The turning column of a welding robot is a casting whose back is cut off along a slope, so that a servo motor can be lowered in; this part closes the opening and completes the column's rounded shape. The slope rises forward at 46° over 262 mm and is 170 mm wide. From its lower end, on the centre line, four M5 threads lie 22 and 202 mm up the slope and 76.5 mm to either side. Behind the slope's lower end the casting's edge runs level to the rear; from the upper end it rises, leaning 13° back. The motor's body, 130 mm wide, stands 20 mm behind the lower end and up to 69 mm above the slope, and its 80 mm end cap up to 78 mm. Spatter, dust and splashed water must stay out (IP54), and the part comes off for service. It carries no load. The year's need is 300, with little money for tooling.

The shape is curved in two directions, which folded sheet can't follow. I mould it in ABS: one shot gives the curves, the rim and the screw seats, and the mould stays simple because the part draws straight off the slope. Its sides have 1.2° of draft for that.

The wall is 3 mm throughout, also round the screws. The shell rises about 102 mm above the slope and leaves 16 mm behind the middle of the motor, and less at its corners. It is tightest beside the motor, where the walls of the two lower screw pockets leave under 2 mm. Each M5 screw sits on a 3 mm floor at the bottom of a pocket that is open to the side, so short screws do and no slide is needed in the mould. The pockets' edges are rounded to 1.5 mm. The holes are 5.5 mm. At both ends the rim stops 2 mm short of the casting, which leaves room for the casting's tolerance and for a bead of silicone that seals the joint.

CAD program (CadQuery, mm):

```python
"""Turret cover."""

import math
import cadquery as cq

DRAFT = 1.5
CLEAR = {3: 3.4, 4: 4.5, 5: 5.5, 6: 6.6, 8: 9, 10: 11, 12: 13.5, 14: 15.5, 16: 18}


def polar(r, angle, centre=(0, 0)):
    return (centre[0] + r * math.cos(math.radians(angle)), centre[1] + r * math.sin(math.radians(angle)))


def corners(w, h, centre=(0, 0)):
    return [(centre[0] + a * w / 2, centre[1] + b * h / 2) for a, b in ((1, 1), (-1, 1), (-1, -1), (1, -1))]


BACK, BACK_R = [(-128, 250), (80, 250), (150, 545), (60, 530), (-128, 428)], 52
BACK_HALF, BACK_EDGE = 85, 40
SEAM_START, SEAM_ANGLE, SEAM_L, SEAM_GAP = (-141, 342), 46, 262, 2
COVER_SCREWS, COVER_WALL, COVER_FILLET = corners(180, 153, (112, 0)), 3, 1.5


def on_seam(body):
    """Lays the seam's slope down on z = 0, its start at the origin."""
    return body.translate((-SEAM_START[0], 0, -SEAM_START[1])).rotate((0, 0, 0), (0, 1, 0), SEAM_ANGLE)


def turret_back(wall=0):
    """The turret's sloping back, which its cover completes."""
    return (
        cq.Workplane("XZ")
        .polyline(BACK)
        .close()
        .offset2D(BACK_R - wall)
        .extrude(BACK_HALF - wall, taper=DRAFT)
        .faces("<Y")
        .edges()
        .fillet(BACK_EDGE - wall)
        .mirror("XZ", union=True)
    )


def over_seam(gap=0, half=BACK_HALF + 1):
    """All that lies on the cover's side of the seam. gap draws the two ends in."""
    start, end = polar(1.4 * gap, SEAM_ANGLE, SEAM_START), polar(SEAM_L - 1.2 * gap, SEAM_ANGLE, SEAM_START)
    points = [(-230, start[1]), start, end, polar(110, 103, end), (-230, 640)]
    return cq.Workplane("XZ").polyline(points).close().extrude(half, both=True)


def turret_cover_form(wall=0):
    """The moulded cover's outside, or with a wall its inside; z = 0 is the seam's slope."""
    sides = (
        cq.Workplane("XY")
        .center(SEAM_L / 2, 0)
        .rect(2 * SEAM_L, 2 * (BACK_HALF - wall) - 0.6)
        .extrude(120, taper=1.2)
    )
    form = on_seam(turret_back(wall)).intersect(sides)

    # the screws' pockets
    r = 11 + wall
    pocket = cq.Solid.makeCone(r, r + 120 * math.tan(math.radians(1)), 120)
    for u, v in COVER_SCREWS:
        floor = cq.Location(
            (u, math.copysign(BACK_HALF - 4, v), COVER_WALL - 2 * wall), (0, 0, math.copysign(90, v))
        )
        form = form.cut(cq.Workplane(obj=pocket.moved(floor)))

    def on_rim(edge):
        c = edge.Center()
        return c.z > COVER_WALL + 1 and abs(c.y) > 60 and min(abs(c.x - u) for u, v in COVER_SCREWS) < r + 1.5

    form = form.edges().filter(on_rim).fillet(COVER_FILLET)
    if not wall:
        form = (
            form.edges()
            .filter(lambda e: abs(e.Center().z - COVER_WALL) < 0.01 and e.geomType() != "LINE")
            .fillet(COVER_FILLET)
        )
    return form


cover = (
    turret_cover_form()
    .cut(turret_cover_form(COVER_WALL))
    .intersect(on_seam(over_seam(SEAM_GAP)))
    .cut(cq.Workplane("XY").pushPoints(COVER_SCREWS).circle(CLEAR[5] / 2).extrude(COVER_WALL))
)

result = cover
```
